A humanoid robot's trunk turns and leans on its pelvis through this piece. Datum: the lean axis is y, the turning axis is z, upward.

- Driven hub below: end face at z −100, 30 mm journal, four M4 threads and four 4 mm dowels (7.3 proud) alternating on a 21 mm circle, 12 mm cable bore. Peak 20 N m.
- Bearing 60 × 78 × 10 at z −101 to −91, in a fixed housing that ends at −91.
- Trunk: two bearings 30 × 42 × 7 in spring sleeves 43.6 across, |y| 34 to 41. Its plates start at |y| 42.
- Encoder board for the lean: 32 × 14.5 × 1.6, at y 23.9 to 25.5, on two 2.2 mm screws at x ±13, z −7. It reads a magnet in the end of the trunk's 12 mm shaft, at y 28.
- Two screw drives, 36 wide, pivot at x ±98, z −42 on 5 × 20 pins that start at |y| 12.7. Each pushes or pulls 320 N, and reaches down to z −66 as it swings.
- Thigh covers pass under the front pins, at |x| up to 118, z −73 to −53. They stay in front of a line from |x| 71, y −39 to |x| 99, y −23, and of y −23 from there outward; only at z −65 to −53 do they reach back past y −18 there.
- Indoor air; 5 a year.

Five interfaces at different heights and angles must sit in one stiff piece. At five a year I sinter it in PA12, then machine the bearing seats and the 60 mm journal, which a printed surface can't hold to size.

The deck is 17 mm thick. Two pockets, 13 deep, save weight and leave a 4 mm floor. Brackets 19.5 thick stand on both sides of each drive and hold each pin over 14 mm. A small screw crosses the bore behind the pin, so it can't creep out.

Two arched pedestals, 13 thick, carry the lean bearings. They end 1 mm short of the trunk's plates.

The four dowels carry the turning torque: 20 / (4 × 0.0105) = 476 N each, on 4 × 7.3 mm of nylon, or 16 MPa. A collar round the cable bore keeps the cable off the edge of the bolts' washer. The front brackets are cut away underneath for the thigh covers.

CAD program (build123d, mm):

```python
"""Turntable."""

import math
from functools import cache
from build123d import *

def polar(radius, angle):
    return radius * math.cos(math.radians(angle)), radius * math.sin(math.radians(angle))


def circle_of(radius, count, first=0):
    return [polar(radius, first + 360 * k / count) for k in range(count)]


def pair(spots):
    """Each spot and its mirror image."""
    return [(s * p[0], *p[1:]) for p in spots for s in (1, -1)]


def both(span):
    return [span, (-span[1], -span[0])]


FOOT_Z = 22  # foot turn; these heights are from the floor
ANKLE_Z = FOOT_Z + 64  # ankle
SHIN, THIGH = 500, 370
KNEE_Z = ANKLE_Z + SHIN  # knee
HIP_Z = KNEE_Z + THIGH  # hip
YAW_Z = HIP_Z + 35  # trunk's turn
ROLL_Z = YAW_Z + 95  # lean axis, which is z = 0 for this piece
CLEAR = {2: 2.4, 2.2: 2.5, 2.5: 2.9, 2.9: 3.3, 3: 3.4, 3.5: 3.9, 4: 4.5, 4.2: 4.6, 5: 5.5}
PILOT = {2.2: 1.7, 2.9: 2.3, 3.5: 2.8, 4.2: 3.3}  # for thread-forming screws in nylon
TIGHT = {d: round(d - 0.03, 2) for d in (2, 3, 4, 5, 6, 10)}  # reamed, for a pressed pin or axle
RUNNING = {2: 2.03, 3: 3.03, 4: 4.03, 5: 5.1}  # reamed or drilled in nylon, for a pin to turn or slide in
DOWEL = 4
BEARINGS = {"686": (6, 13, 5), "6701": (12, 18, 4), "6800": (10, 19, 5), "3800": (10, 19, 7), "6806": (30, 42, 7), "3010": (30, 55, 10), "6812": (60, 78, 10)}  # bore, outside, width
BAND = 0.8
BANDED = ("6806", "6812")  # these bearings sit in a spring sleeve, BAND thick
SEAT = {size: round(outside + 2 * BAND * (size in BANDED) - 0.05, 2) for size, (_, outside, _) in BEARINGS.items()}  # bored in nylon, for a pressed ring
SPIGOT = {size: (bore + 0.05) / 2 for size, (bore, _, _) in BEARINGS.items()}  # radius in nylon, for a pressed inner ring
SERVO_HALF = 12
BOX_SPLIT = 14
LINK_FACE = 21
HUB_END = 23.5
HUB_BOLT_SEAT = 31
HUB_BORE = 12
HUB_PILOT = 30.1
HUB_WASHER = (28.6, 1.5)
HUB_COLLAR = 13.7
HUB_BOLTS = circle_of(10.5, 4, 45)
HUB_DOWELS = circle_of(10.5, 4)
CRADLE_HALF = 18
PIVOT_PIN = (SERVO_HALF + 0.7, SERVO_HALF + 20.7)  # |y| at which a drive's pin starts and ends; 14 of it lie in the bracket
BOARD = 1.6
ENCODER_HOLES = pair([(13, 7)])
PELVIS_TOP = HIP_Z + 20.5 - ROLL_Z
YAW_BOX = Pos(0, 0, PELVIS_TOP - BOX_SPLIT) * Rot(0, 0, 180)
TABLE_Z = (-90, -73)
TABLE_PLAN = [(0, -50), (25, -49.5), (50, -47), (100, -40), (110, -38), (110, 38), (100, 40), (50, 47), (25, 49.5), (0, 50)]
RIM_HOLES = (-85, -58, 58, 85)
PEDESTAL = (28, 41)
ROLL_BEARING = 34
ROD_PIVOT = (98, -42)
ROD_BRACKET, PIN_STOP = 38, (7.5, PIVOT_PIN[1] + 1.2)  # the brackets' outer faces; a screw crosses the bore behind each pin
THIGH_RELIEF = [(-27, -ROD_BRACKET - 1), (1, -23), (20, -23), (20, -ROD_BRACKET - 1)]  # under the front pin: the thigh's shell swings in here
ADD = Mode.ADD
CUT = Mode.SUBTRACT
SKETCH = {"x": Plane.YZ, "y": Plane.XZ, "z": Plane.XY}  # a sketch across x has (y, z), across y (x, z), across z (x, y)
AXES = {"x": Vector(1, 0, 0), "y": Vector(0, 1, 0), "z": Vector(0, 0, 1)}


def whole(half):
    """A symmetric outline from its +x half."""
    return [*half, *[(-p[0], *p[1:]) for p in reversed(half) if p[0]]]


def outline(corners):
    """A sketch through corners (a, b), or (a, b, radius) where they are rounded."""
    spots, edges, ends = [Vector(c[0], c[1]) for c in corners], [], []
    for k, corner in enumerate(corners):
        here = spots[k]
        if len(corner) < 3:
            ends.append((here, here))
            continue
        back, on = (spots[k - 1] - here).normalized(), (spots[(k + 1) % len(spots)] - here).normalized()
        half, radius = math.radians(back.get_angle(on)) / 2, corner[2]
        ends.append((here + back * (radius / math.tan(half)), here + on * (radius / math.tan(half))))
        edges.append(Edge.make_three_point_arc(ends[k][0], here + (back + on).normalized() * (radius / math.sin(half) - radius), ends[k][1]))
    edges += [Edge.make_line(ends[k - 1][1], ends[k][0]) for k in range(len(ends)) if (ends[k - 1][1] - ends[k][0]).length > 1e-5]
    return Face(Wire(edges))


def hull(*discs):
    """A sketch stretched round discs (a, b, radius) that are listed anticlockwise."""
    ways = [math.degrees(math.atan2(q[1] - p[1], q[0] - p[0]) - math.acos((p[2] - q[2]) / math.dist(p[:2], q[:2]))) for p, q in zip(discs, discs[1:] + discs[:1])]
    rim = lambda disc, way: Vector(disc[:2]) + Vector(polar(disc[2], way))
    edges = []
    for k, disc in enumerate(discs):
        edges.append(Edge.make_three_point_arc(rim(disc, ways[k - 1]), rim(disc, ways[k - 1] + (ways[k] - ways[k - 1]) % 360 / 2), rim(disc, ways[k])))
        edges.append(Edge.make_line(rim(disc, ways[k]), rim(discs[(k + 1) % len(discs)], ways[k])))
    return Face(Wire(edges))


def oblong(a, b, radius=0):
    return outline([(p, q, radius) if radius else (p, q) for p, q in ((a[0], b[0]), (a[1], b[0]), (a[1], b[1]), (a[0], b[1]))])


def disc(d, at=(0, 0)):
    return Face(Wire.make_circle(d / 2, Plane((*at, 0))))


def prism(axis, sketch, span):
    sketch = sketch if isinstance(sketch, Face) else outline(sketch)
    return Solid.extrude((SKETCH[axis] * sketch).translate(AXES[axis] * span[0]), AXES[axis] * (span[1] - span[0]))


def pad(axis, sketch, *spans, mode=ADD):
    """Extrudes a sketch along the axis over each span."""
    add([prism(axis, sketch, span) for span in spans], mode=mode)


def pocket(axis, sketch, *spans):
    pad(axis, sketch, *spans, mode=CUT)


def block(x, y, z, radius=0, mode=ADD):
    pad("z", oblong(x, y, radius), z, mode=mode)


def boss(axis, d, span, spots=((0, 0),), mode=ADD):
    add([prism(axis, disc(d, spot), span) for spot in spots], mode=mode)


def hole(axis, d, span, spots=((0, 0),)):
    boss(axis, d, span, spots, CUT)


def turned(profile, axis="z", mode=ADD):
    """Revolves a profile of (radius, height) about the axis."""
    plane = {"z": Plane.XZ, "y": Plane.XY, "x": Plane((0, 0, 0), (0, 1, 0), (0, 0, -1))}[axis]
    add(Solid.revolve(plane * outline(profile), 360, Axis((0, 0, 0), AXES[axis])), mode=mode)


def seat(axis, d, mouth, floor, spot=(0, 0)):
    """A round seat from its mouth to its floor, with a lead-in."""
    lead = math.copysign(0.5, floor - mouth)
    with Locations(SKETCH[axis].from_local_coords(spot)):
        turned([(0, mouth), (d / 2 + 0.5, mouth), (d / 2, mouth + lead), (d / 2, floor), (0, floor)], axis, CUT)


def encoder_bosses(height, spots=ENCODER_HOLES):
    boss("z", 5.5, (BOARD, BOARD + height + 1), spots)
    hole("z", PILOT[2.2], (BOARD, 7.3), spots)


def hub_seat(top=50):
    """Where a link bolts to a worm hub. Four dowels carry the torque: 16 MPa on the nylon at 20 N m."""
    seat("z", HUB_PILOT, LINK_FACE, HUB_END)
    hole("z", CLEAR[4], (LINK_FACE, top), HUB_BOLTS)
    hole("z", RUNNING[DOWEL], (LINK_FACE, top), HUB_DOWELS)
    hole("z", 29, (HUB_BOLT_SEAT, top))
    boss("z", HUB_COLLAR, (HUB_BOLT_SEAT, HUB_BOLT_SEAT + HUB_WASHER[1] + 0.5))  # keeps the cable off the washer's edge
    hole("z", HUB_BORE, (LINK_FACE, top))


def rim_holes(z, spots=RIM_HOLES):
    hole("y", 3, (-60, -36), [(x, z) for x in spots])


@cache
def make_turntable():
    low, high = TABLE_Z
    face, x, z = PELVIS_TOP - BOX_SPLIT + LINK_FACE, *ROD_PIVOT
    with BuildPart() as table:
        pad("z", whole(TABLE_PLAN), TABLE_Z)
        turned([(0, face), (29.5, face), (SPIGOT["6812"], face + 0.5), (SPIGOT["6812"], low - 1), (32.8, low - 1), (32.8, low), (0, low)])
        for s in (1, -1):
            block(sorted((s * 20, s * 106)), (-18.5, 18.5), (low + 4, high), 3, CUT)
            bracket = lambda less: hull(*sorted([(s * 62, high - 3, 3.5 - less), (s * 105.5, high - 3, 4 - less)]), (s * (x + 1), z - 3, 15 - less))
            pad("y", bracket(0), *both((CRADLE_HALF + 0.5, ROD_BRACKET)))  # brackets of the rods, with a bead round their edge
            pocket("y", (bracket(3) & oblong((-120, 120), (high, 0))).face(), *both((ROD_BRACKET - 0.8, ROD_BRACKET)))
            pocket("z", [(s * (x + u), y) for u, y in THIGH_RELIEF], (high, z - 11))
        pocket("x", oblong((-CRADLE_HALF - 9, -CRADLE_HALF), (z - 23, z - 11), 2), *both((x + 1, x + 20)))
        hole("y", TIGHT[5], (-ROD_BRACKET, ROD_BRACKET), pair([ROD_PIVOT]))
        for d, span in ((PILOT[2.2], (x, x + PIN_STOP[0])), (4.6, (x + PIN_STOP[0], x + 20))):
            for side in both(span):
                hole("x", d, side, pair([(PIN_STOP[1], z)]))
        pad("y", whole([(0, high), (58, high), (58, -42, 10), (18, 27, 27), (0, 27)]), *both(PEDESTAL))
        pocket("y", oblong((-33, 33), (high, -32), 5), (-45, 45))
        for s in (1, -1):
            seat("y", SEAT["6806"], s * PEDESTAL[1], s * ROLL_BEARING)
            hole("y", 38.5, sorted((s * ROLL_BEARING, s * (PEDESTAL[0] + 3))))
        hole("y", 14, (-40, 40))
        with Locations(roll_encoder()):
            encoder_bosses(2.5)
        rim_holes(high - 9)
        hole("y", 6, (-60, -43), pair([(46, high - 6)]))
        with Locations(YAW_BOX):
            hub_seat(52)
    return table.part


def roll_encoder():
    return Location(Plane((0, PEDESTAL[0] - 2.5 - BOARD, 0), (1, 0, 0), (0, 1, 0)))


result = make_turntable()
```
